A coil auger 68 mm in diameter pushes food out through the front wall of a hopper, and this part guides it from there to a chute. The wall is 1 mm stainless. Measured forwards from its outer face, the chute's mouth lies below, from 25.5 to 82.5 mm. A plastic sleeve snaps into the part from the front and through the wall. It needs 0.6 mm of play round the auger and a wall of at least 1.8 mm, and its flange and flap add 12 mm at the front. Food should leave close to the middle of the chute. The hopper is washed every night; 450 are made a year.

This is a piece of tube, so I look for a stock size first. The auger, its play and the sleeve need a bore of at least 68 + 1.2 + 3.6 = 72.8 mm. Three-inch stainless tube, 76.2 mm outside with a 1.5 mm wall, has 73.2 mm. It comes in 304 with a smooth bore, so it only has to be sawn square and deburred.

The length follows from the chute. With 12 mm of flange and flap in front, 37 mm of tube puts the outlet 49 mm from the wall, 5 mm short of the chute's middle. The food then drops into the 33.5 mm of mouth that remain ahead.

The end is welded to the wall round a hole that matches the bore. A plain end needs no flange, and leaves no step inside to catch the sleeve.

CAD program (build123d, mm):

```python
"""Spout."""

from build123d import *

SKIN = 1.5
SPOUT_D, SPOUT_LONG = 76.2, 37
CUT = Mode.SUBTRACT
PLANES = {"x": Plane.YZ, "y": Plane.XZ, "z": Plane.XY}
WAYS = {"x": (1, 0, 0), "y": (0, 1, 0), "z": (0, 0, 1)}
THROUGH = (-5000, 5000)


def circles(d, spots=((0, 0),)):
    with BuildSketch() as sketch:
        with Locations(*spots):
            Circle(d / 2)
    return sketch.sketch


def pad(sketch, axis, span, mode=Mode.ADD):
    """Extrudes a sketch over span. Along x its coordinates are (y, z), along y (x, z), along z (x, y); axis may be a Plane."""
    plane, way = (axis, axis.z_dir) if isinstance(axis, Plane) else (PLANES[axis], Vector(WAYS[axis]))
    extrude(Pos(way * min(span)) * (plane.location * sketch), amount=abs(span[1] - span[0]), dir=way, mode=mode)


def rod(d, axis, span, spots=((0, 0),)):
    pad(circles(d, spots), axis, span)


def holes(d, axis, spots=((0, 0),), span=THROUGH):
    pad(circles(d, spots), axis, span, CUT)


with BuildPart() as part:
    rod(SPOUT_D, "z", (0, SPOUT_LONG))
    holes(SPOUT_D - 2 * SKIN, "z")

result = part.part
```
